A propane cylinder in a stove cart is held upright by a hook, clamped on two M5 studs that pass forward through the cabinet's back panel. The panel is only 0.6 mm steel. Design the piece that carries the studs behind it.

- Load: 80 N forward, shared by the studs, when the cart is jolted.
- Studs: at one height, 183 and 287 mm to the right of the cabinet's dividing wall. They must not turn or drop out when the wing nuts are undone.
- Firm support for the panel: the dividing wall at 0 and the panel's own rearward flange at 403 mm.
- Room behind the panel: 33 mm deep, and 109 mm above the studs before the louvres begin.
- It stays on the panel for good, outdoors. 4,000 a year.

The thin panel would bulge under the hook, so this piece works as a beam between the dividing wall and the panel's flange. It is a channel, 392 mm long, 40 mm wide and 16 mm deep, folded from 1.5 mm DC01 steel.

Taken as simply supported, the beam sees about 5.9 Nm at the left stud. With a section modulus near 200 mm3 that is 30 MPa, and it bends by about 0.2 mm. A 40 mm strip of the panel alone has less than a thousandth of its stiffness.

The web lies flat on the panel for spot welds, and the flanges point backward, well inside the 33 mm. Two 5 mm holes in the web take clinch studs, which stay put when the wing nuts come off. I cut the blank by laser with 3 mm corners, fold it, weld it on and powder coat it together with the panel.

The part in FreeCAD (millimetres):

```python
"""Retainer brace.

The origin lies on the back panel's rear face, at the studs' height and 202 mm to the right of the dividing wall.
x points right, y down and z backward.
"""

import FreeCAD as App
import Part
from FreeCAD import Vector

BRACKET_T = 1.5
BEND_R = 1.5
M5_STUD = 5
CYLINDER_X = 235
RETAINER_PITCH = 104
BRACE_L, BRACE_W, BRACE_H, BRACE_X = 392, 40, 16, 202  # channel behind the retainer, from the divider to the back panel's flange

channel = Part.makeBox(BRACE_L, BRACE_W, BRACE_H, Vector(-BRACE_L / 2, -BRACE_W / 2, 0))
bends = [e for e in channel.Edges if e.BoundBox.ZMax < 0.01 and e.BoundBox.YLength < 0.01]
channel = channel.makeFillet(BEND_R + BRACKET_T, bends)

inside_w = BRACE_W - 2 * BRACKET_T
inside = Part.makeBox(BRACE_L, inside_w, BRACE_H, Vector(-BRACE_L / 2, -inside_w / 2, BRACKET_T))
bends = [e for e in inside.Edges if e.BoundBox.ZMax < BRACKET_T + 0.01 and e.BoundBox.YLength < 0.01]
inside = inside.makeFillet(BEND_R, bends)

brace = channel.cut(inside)
corners = [e for e in brace.Edges if e.BoundBox.ZMin > BRACE_H - 0.01 and e.BoundBox.XLength < 0.01]
brace = brace.makeFillet(3, corners)

for side in (-1, 1):
    x = CYLINDER_X - BRACE_X + side * RETAINER_PITCH / 2
    brace = brace.cut(Part.makeCylinder(M5_STUD / 2, BRACKET_T + 2, Vector(x, 0, -1)))

result = brace
Part.show(result)
```
